Service doors on a truck's cabinet turn on hidden hinges, one arm at the bottom and one at the top of each door. Design one arm for all four places.

In plan, from the hinge axis, forward and outward:

- The door's inner face is 12 mm outward. The door ends 23 mm forward of the axis and extends forward from there.
- Behind it, a fixed panel in the same plane, 2 mm thick, ends 21 mm forward. The arm must swing past that edge.
- The door opens 90°. A screw head, 10 mm across and 54.5 mm forward of the axis, must stop it there, and must be clear of the arm before.
- Pivot: a screw with an 8 mm shoulder. At the bottom there are 10 mm under its head, shared with two 1.6 mm washers.
- The door weighs about 5 kg.
- Quantity: 600 a year.

A straight arm would hit the fixed panel as the door opens, so this one is a gooseneck. The panel's edge is about 25 mm from the axis. The neck's inner radius is 28 mm, which passes round it with about 3 mm to spare. Its outer radius is 48 mm, and the stop screw's head begins at 49.5 mm.

A spoke, 16 mm wide, joins the neck to the pivot and runs on past it to the stop screw's radius. Its angle allows for half its width and half the screw head, 13 mm together, so it meets the head at exactly 90°.

The profile is flat and is laser-cut from 6 mm S235. That fits under the shoulder screw with two washers and 0.8 mm of play. Turned over, it serves the other side.

The pivot hole is 8.2 mm. The neck is cut off square at the door's inner face, where about 21 mm of edge is welded on.

The model, in CadQuery:

```python
"""Hinge arm. A gooseneck round the fixed panel's edge; its spoke meets the stop screw's head when the door stands open.

Its origin is on the hinge axis, on the arm's underside; x points outward and y rearward, so forward is -y."""

import math
import cadquery as cq

SKIN = 2  # sheet of the covers, and its inside bend radius
HALF = 450
HINGE = (436, 362)  # concealed gooseneck hinges
HINGE_T = 6
DOOR_SWING = 90
NECK, SPOKE_W, DOOR_STOP = (28, 48), 16, 54.5  # the gooseneck's radii; the stop screw stands so far before the hinge


def polar(r, angle, centre=(0, 0)):
    return centre[0] + r * math.cos(math.radians(angle)), centre[1] + r * math.sin(math.radians(angle))


door, far = HALF - SKIN - HINGE[0], 1.5 * NECK[1]
spoke = -90 - DOOR_SWING - math.degrees(math.asin((SPOKE_W + 10) / 2 / DOOR_STOP))

sector = (
    cq.Workplane("XY")
    .polyline([(0, 0), polar(far, spoke), (-far, -far), (door, -far), (door, 0)])
    .close()
    .extrude(HINGE_T)
)
stop_spoke = (
    cq.Workplane("XY")
    .pushPoints([polar(DOOR_STOP / 2, spoke)])
    .slot2D(DOOR_STOP + SPOKE_W, SPOKE_W, spoke)
    .extrude(HINGE_T)
)
hub = cq.Workplane("XY").circle(10).extrude(HINGE_T)

arm = (
    cq.Workplane("XY")
    .circle(NECK[1])
    .circle(NECK[0])
    .extrude(HINGE_T)
    .intersect(sector)
    .union(stop_spoke)
    .union(hub)
    .faces(">Z")
    .workplane(origin=(0, 0, 0))
    .hole(8.2)
)

result = arm
```
